A small cable hood sits on a moulded cover and has to keep out dust and water jets (IP65). Design the seal between them. The seat is flat, 26 mm wide and 22 mm long; the hood's rim has the same outline, with walls 1.8 mm thick. Measure from the middle of the seat's front edge.

Two screw bosses rise from the cover through the seal, 7.9 mm either side at 11 mm, and are 4.14 mm across at their foot. They meet the hood and fix the gap between the two faces at 0.9 mm. Between them, two thin walls and the cable's wires also pass, within 4.7 mm of the middle and from 6.4 to 18 mm back. Temperature is up to about 90 °C, and 30,000 are needed yearly.

The bosses already set the gap, so the seal can be a plain frame, die-cut from NBR sheet. A thickness of 1.2 mm is squeezed by a quarter at 0.9 mm.

Its outside matches the seat, 26 x 22 mm with 0.5 mm corners. The web is 3 mm all round. That covers the hood's 1.8 mm wall and reaches 1.2 mm further in, and at the sides it is also the most that fits: the opening's edge lies 10 mm from the middle, and the bosses reach 9.97 mm. They therefore centre the gasket sideways while the hood goes on. Lengthwise nothing holds it, so it is laid flush with the seat's ends: a slip of 0.5 mm would leave 1.3 mm of the wall on rubber at one end.

The opening is 20 x 16 mm, with 1 mm corners. Both screws, the walls and the wires pass inside it, so the rubber needs no further holes and the sealing line is unbroken. Water could still follow the screws through the hood, so they go in with sealant under their heads.

The part in OpenSCAD (millimetres):

```openscad
// Encoder hood gasket.

$fn = 96;

GASKET = 1.2; // sheet thickness before it is squeezed; 50 Shore A
GASKET_WEB = 3;
HOOD_EDGE_R = 0.5;
ENCODER_HOOD = [26, 22, 10];

module rounded_rectangle(wide, long, r) {
    offset(r = r)
        square([wide - 2 * r, long - 2 * r], center = true);
}

module hood_gasket_rim(hood, opening_end) {
    wide = hood[0];
    long = hood[1];
    difference() {
        translate([0, long / 2])
            rounded_rectangle(wide, long, HOOD_EDGE_R);
        translate([0, (GASKET_WEB + opening_end) / 2])
            rounded_rectangle(wide - 2 * GASKET_WEB, opening_end - GASKET_WEB, 1);
    }
}

linear_extrude(height = GASKET)
    hood_gasket_rim(ENCODER_HOOD, ENCODER_HOOD[1] - GASKET_WEB);
```
